- Needed: 400 a year, for the belt drive that turns a robot's tool.
- Job: carry a servomotor on a fixed plate and let its belt be fitted, tensioned and locked from above.
- Datum: the motor axis in its running position; x points away from the driven shaft, which stands at x = −77.7 mm.
- Motor: 60 mm square, standing on top, shaft down; 50 mm pilot, four 5.5 mm flange holes on a 70 mm circle, flange 8 mm thick.
- Fixed plate below: four M5 threads on a 39 × 78 mm grid centred at x = −2.5 mm, with an opening for the motor's pulley.
- Travel: 7 mm toward the driven shaft, since the belt passes the pulley flanges at 5.5 mm, and 2 mm away from it.
- Room: the driven shaft's housing is 74 mm across; nuts leave 96 mm between them in y.
- Load: 126 N belt pull at peak, plus tension.

This is a flat plate with holes and slots, so it is laser cut from 5 mm S235 and four holes are tapped M5. The motor screws go down through its flange and find five turns of thread in the plate. No nuts are needed underneath, where the slide must lie flat.

Four slots, 5.5 mm wide with 9 mm of travel, sit on a 39 × 78 mm grid about the motor axis. The fixed threads are centred 2.5 mm toward the driven shaft, which divides the travel into 7 mm in and 2 mm out. At 39 mm from the centre line the locking screws stand beside the 60 mm motor, so a straight key reaches them.

The plate is 64 mm long. Pushed fully in, its edge is 77.7 − 7 − 32 = 38.7 mm from the driven shaft, 1.7 mm clear of the housing. A 70 mm plate would hit it. The width of 92 mm leaves 2 mm to the nuts on each side.

The model, in FreeCAD:

```python
"""Roll motor slide."""

import math
import FreeCAD as App
import Part
from FreeCAD import Vector

PLATE = 5
ROLL_MOTOR = dict(size=60, length=78, pilot=50, pcd=70, hole=5.5, shaft=14, out=30, key=5)
SLIDE = (64, 92)
SLIDE_SLOTS = (39, 78)
SLIDE_IN, SLIDE_OUT = 7, 2  # its travel: the belt passes the flanges at 5.5 in
CLEAR = {3: 3.4, 4: 4.5, 5: 5.5, 6: 6.6, 8: 9}


def polar(r, angle, centre=(0, 0)):
    return centre[0] + r * math.cos(math.radians(angle)), centre[1] + r * math.sin(math.radians(angle))


def ring(r, count, start=0, centre=(0, 0)):
    return [polar(r, start + 360 * k / count, centre) for k in range(count)]


def grid(w, h, centre=(0, 0)):
    return [(centre[0] + i * w / 2, centre[1] + j * h / 2) for i, j in ((1, 1), (-1, 1), (-1, -1), (1, -1))]


def motor_holes(motor, x=0):
    return ring(motor["pcd"] / 2, 4, 45, (x, 0))


def holes(places, d):
    return [Part.makeCylinder(d / 2, PLATE, Vector(x, y, 0)) for x, y in places]


def slot(x, y, travel, d):
    a, r = travel / 2, d / 2
    edges = [
        Part.LineSegment(Vector(x - a, y - r, 0), Vector(x + a, y - r, 0)).toShape(),
        Part.Arc(Vector(x + a, y - r, 0), Vector(x + a + r, y, 0), Vector(x + a, y + r, 0)).toShape(),
        Part.LineSegment(Vector(x + a, y + r, 0), Vector(x - a, y + r, 0)).toShape(),
        Part.Arc(Vector(x - a, y + r, 0), Vector(x - a - r, y, 0), Vector(x - a, y - r, 0)).toShape(),
    ]
    return Part.Face(Part.Wire(edges)).extrude(Vector(0, 0, PLATE))


def make_roll_motor_slide():
    """Carries the roll motor on the roll motor plate. It is set and locked from above, in the arm."""
    w, h = SLIDE
    plate = Part.makeBox(w, h, PLATE, Vector(-w / 2, -h / 2, 0))
    corners = [e for e in plate.Edges if e.BoundBox.ZLength > PLATE / 2]
    plate = plate.makeFillet(4, corners)
    cuts = holes([(0, 0)], ROLL_MOTOR["pilot"] + 0.3)
    cuts += holes(motor_holes(ROLL_MOTOR), 5)
    cuts += [slot(x, y, SLIDE_IN + SLIDE_OUT, CLEAR[5]) for x, y in grid(*SLIDE_SLOTS)]
    return plate.cut(cuts)


result = make_roll_motor_slide()
Part.show(result)
```
